Front left corner post of a machine cabinet, 120 a year. From the cabinet's corner at the floor, x runs right, y back, z up. Height: z 80 to 1,848.5.

Neighbours:
- Stand: M6 threads at z 120 and 540; at y 170 behind plane x 22, and at x 193 behind plane y 58.
- Side panel, on plane x 20: M4 screws at y 195, z 190, 480, 760, 1,100, 1,440, 1,780.
- Roof: M4 at z 1,831, there and at x 195 on plane y 56. Its bends need the room above z 1,845 at the flanges.
- Hinges, on plane y 56: M4 at x 176, 8 and 22 below z 220, 480, 900, 1,640.
- Trim, 1.5 thick, outside, corner bevelled 12: M4 studs at x 110, z 190, 480, 860, 1,325, 1,790.
- Door earths: M4 studs at x 195, z 420, 680.
- Upper door's lip seal: clips on to the door flange's edge, 2 thick, at x 205, z 750 to 1,815.

The stand is true within 0.7 mm. Upper door: 8 kg, centred 314 from its hinges' axis; 150 N may hang at 622.

Two flat flanges at right angles, set back from the corner, have to be joined by something stiff. One 2 mm DC01 sheet does it all: six bends make the door flange, the step out to the front, the bevelled corner, the side and the panel flange. The bends stiffen it over its 1,768.5 mm, and no weld can distort it.

The upper hinges are 740 mm apart. Door and hand pull on them with (80 x 314 + 150 x 622) / 740 = 160 N, shared by two M4 screws each.

The stand's M6 screws get 7.5 mm holes, so the post can be set upright on a welded frame. The hinge holes are 5.5 mm for M4 and let the doors be lined up afterwards. Panel and roof screws come from outside, where nobody can reach a nut, so 5.4 mm holes take clinch nuts.

The outer faces lie 1.5 mm inside the corner planes to leave room for the trim. The tops of both flanges are cut back for the roof's bends.

The model, in CadQuery:

```python
"""Left post."""

import cadquery as cq

SHEET = 1.5
HEAVY = 2
PLATE = 10
CLEAR = {3: 3.4, 4: 4.5, 5: 5.5, 6: 6.6, 8: 9, 12: 13.5, 16: 17.5}
LOOSE = {4: 5.5, 6: 7.5, 8: 13}  # holes that take up the welded stand's tolerance
CLINCH_HOLE = 5.4
WIDTH = 980
HEIGHT = 1850
GROUND = 80
POST_FACE, POST_SIDE, POST_CHAMFER, POST_FLANGE = 151, 140, 12, 205  # from the cabinet's corner
DOOR_RECESS, DOOR_JAMB = 56, 162
PANEL_RECESS, PANEL_JAMB = 20, 155
UPPER_STUDS, LOWER_STUDS, STUD_INSET = (860, 1325, 1790), (190, 480), 110
JAMB_SCREW = 193
POST_SCREW = 170
PANEL_SCREW = 195
PANEL_ROWS = (190, 480, 760, 1100, 1440, 1780)
ROOF_ROW = 1831
DOOR_WIDTH = 616
HINGE_LEAF = 6
HINGE_HOLES = (8, 22)
HINGE_X = DOOR_WIDTH / 2 + HINGE_LEAF
FRONT_HINGES, BASE_HINGES = (900, 1640), (220, 480)
STRAP_Z = {"base": 420, "front": 680}  # earth straps of the doors
TUBE = 60
STAND_FOOT, STAND_TOP = GROUND + PLATE, 570
RAIL_ROWS = (STAND_FOOT + TUBE / 2, STAND_TOP - TUBE / 2)


def folded(points, t, span):
    """Sheet folded along a line of points, with its metal to the right, and inside radii of one thickness."""
    line = [cq.Vector(*p) for p in points]
    ways = [(b - a).normalized() for a, b in zip(line, line[1:])]
    normals = [cq.Vector(w.y, -w.x) for w in ways]
    other = [
        p + (m + n) * (t / (1 + m.dot(n)))
        for p, m, n in zip(line, [normals[0], *normals], [*normals, normals[-1]])
    ]
    sheet = (
        cq.Workplane("XY", origin=(0, 0, span[0]))
        .polyline([(p.x, p.y) for p in line + other[::-1]])
        .close()
        .extrude(span[1] - span[0])
    )
    middle = sum(span) / 2
    for k in range(1, len(line) - 1):
        outside, inside = (line[k], other[k]) if ways[k].dot(normals[k - 1]) > 0 else (other[k], line[k])
        for corner, radius in ((inside, t), (outside, 2 * t)):
            nearest = cq.selectors.NearestToPointSelector((corner.x, corner.y, middle))
            sheet = sheet.edges("|Z").edges(nearest).fillet(radius)
    return sheet


def front_holes(y, points, d):
    """Cutters through the sheet whose front is at y; points are (x, z)."""
    return cq.Workplane("XZ", origin=(0, y, 0)).pushPoints(points).circle(d / 2).extrude(-HEAVY)


def flange_holes(points, d):
    """Cutters through the side panel's flange; points are (y, z)."""
    return cq.Workplane("YZ", origin=(PANEL_RECESS, 0, 0)).pushPoints(points).circle(d / 2).extrude(HEAVY)


FRONT_POST = [
    (POST_FLANGE, DOOR_RECESS),
    (DOOR_JAMB, DOOR_RECESS),
    (POST_FACE + 1, SHEET),
    (POST_CHAMFER + 1, SHEET),
    (SHEET, POST_CHAMFER + 1),
    (SHEET, POST_SIDE),
    (PANEL_RECESS, PANEL_JAMB),
    (PANEL_RECESS, POST_FLANGE),
]
FLANGE_ROWS = (*PANEL_ROWS, ROOF_ROW)

post = folded(FRONT_POST, HEAVY, (GROUND, HEIGHT - SHEET))

# room for the roof's bends
post = post.cut(
    cq.Workplane("XY", origin=(DOOR_JAMB + 4, 0, HEIGHT - 5))
    .box(POST_FLANGE - DOOR_JAMB - 4, POST_FLANGE, 5, centered=False)
)
post = post.cut(
    cq.Workplane("XY", origin=(0, PANEL_JAMB + 4, HEIGHT - 5))
    .box(POST_FLANGE, POST_FLANGE - PANEL_JAMB - 4, 5, centered=False)
)

hinges = BASE_HINGES + FRONT_HINGES
post = (
    post
    .cut(flange_holes([(POST_SCREW, z) for z in RAIL_ROWS], LOOSE[6]))
    .cut(flange_holes([(PANEL_SCREW, z) for z in FLANGE_ROWS], CLINCH_HOLE))
    .cut(front_holes(DOOR_RECESS, [(JAMB_SCREW, z) for z in RAIL_ROWS], LOOSE[6]))
    .cut(front_holes(DOOR_RECESS, [(PANEL_SCREW, ROOF_ROW)], CLINCH_HOLE))
    .cut(front_holes(DOOR_RECESS, [(PANEL_SCREW, z) for z in STRAP_Z.values()], 4))
    .cut(front_holes(SHEET, [(STUD_INSET, z) for z in LOWER_STUDS + UPPER_STUDS], CLEAR[4]))
    .cut(front_holes(DOOR_RECESS, [(WIDTH / 2 - HINGE_X, z - h) for z in hinges for h in HINGE_HOLES], LOOSE[4]))
)

result = post
```
